Two ball bearings, 5 x 13 x 4 mm, share a through bore of 13.02 mm in a post 16 mm thick, each flush with one face. A spacer between them must carry the clamping force from one inner ring to the other, and none of it through the balls.

The inner rings are about 7.5 mm across on their faces; the outer rings must stay untouched. One bearing is fixed and the other slides in the bore, so it can follow the spacer's length by a few tenths.

The clamping screw has a 4.98 mm shank with its tip bevelled 0.5 mm. It is pushed through blind, when the spacer can no longer be reached. Its nut is tightened to 2 N·m, about 2,000 N. Each tester has two such pivots: 600 spacers a year.

The length is what the bearings leave, 16 - 2 x 4 = 8 mm. Since one bearing slides, ordinary turning tolerance is enough and no spacer needs matching.

Each end has a nose 7 mm across and 0.5 mm high, which touches only the inner ring and keeps the rest clear of the outer one. With a 5.1 mm bore, the nose has 18 mm² of face. The ring's own bevelled bore leaves nearly 16 mm² of it in contact, so 2,000 N makes about 130 MPa. C360 bar takes that with a good margin, and it is quick to turn.

A thin tube would carry the force just as well, but it would drop to the bottom of the 13 mm bore and block the screw. So between the noses I leave a collar of 12.6 mm. It keeps the hole within about 0.2 mm of the middle, where the screw's bevelled tip finds it. Both ends are alike, so it can't go in the wrong way round.

The model, in OpenSCAD:

```openscad
// Pivot spacer. It carries the nut's force from one inner ring to the other, past the balls; the floating bearing follows its length.

$fn = 96;

bearing_695 = [5, 13, 4];
upright_t = 16; // thickness of the post
pivot_abutment_d = 7; // the noses touch the inner rings only
pivot_spacer_bore = 5.1;
spacer_nose = 0.5;
spacer_play = 0.4; // the collar is so much under the bearings' outside diameter, and keeps the hole where the screw's tip finds it

collar = bearing_695[1] - spacer_play;
length = upright_t - 2 * bearing_695[2];
eps = 0.01;

difference() {
    union() {
        cylinder(d = pivot_abutment_d, h = length);
        translate([0, 0, spacer_nose])
            cylinder(d = collar, h = length - 2 * spacer_nose);
    }
    translate([0, 0, -eps])
        cylinder(d = pivot_spacer_bore, h = length + 2 * eps);
}
```
